Rubber end-stop buffers on a robot are each held by two M8 socket screws. Rubber cannot take a tight screw, so a hard piece must carry the clamping force and still hold the rubber down.

From the casting's face upward:
- The rubber has a 15.6 mm hole through its lowest 5 mm, then a 20 mm well up to its top.
- Screw: M8, head 13 mm across and 8 mm high, clamping with 15 kN.
- The taller buffers are 36 mm high and must squeeze by 20 mm before anything hard is met. The top of the screw's head may therefore stand 16 mm up at most.
- The two buffers at the wrist are only 12 mm high. A round neck 184 mm across strikes them midway between their screws, which stand 110 mm apart.
- Coolant spray and oil mist.
- A robot takes 16, which makes 6,400 a year.

The head's limit of 16 mm, less its own 8 mm, leaves 8 mm for the sleeve's height, and I use all of it. On the 12 mm buffers the head then stands 4 mm above the rubber. The neck has curved back 14 mm where the head begins, so it can squeeze the rubber by almost 10 mm before it meets the screws.

The lower 5 mm is 16 mm across. It grips the rubber's 15.6 mm hole lightly, so the sleeve stays put until its screw is in. Above that a brim 20 mm across and 3 mm thick fills the well and overlaps the rubber by 2 mm all round. The step is as high as the rubber under it, so the brim holds the rubber without crushing it, and the screw's force goes straight into the casting.

The bore is 9 mm. Under the head, 15 kN on 69 mm² is 217 MPa, the highest stress; in the 16 mm body it is 110 MPa. Steel carries both.

At 6,400 a year, free-cutting bar on an automatic lathe suits: one holding makes the whole part. Zinc plating keeps off rust.

The part in CadQuery (millimetres):

```python
"""Buffer sleeve. The screw clamps through it, and its brim holds the rubber down."""

import cadquery as cq

SLEEVE_HIGH, SLEEVE_BRIM = 8, 5
BUFFER_SLEEVE = [(4.5, 0), (8, 0), (8, SLEEVE_BRIM), (10, SLEEVE_BRIM), (10, SLEEVE_HIGH), (4.5, SLEEVE_HIGH)]

result = cq.Workplane("XZ").polyline(BUFFER_SLEEVE).close().revolve(360, (0, 0), (0, 1))
```
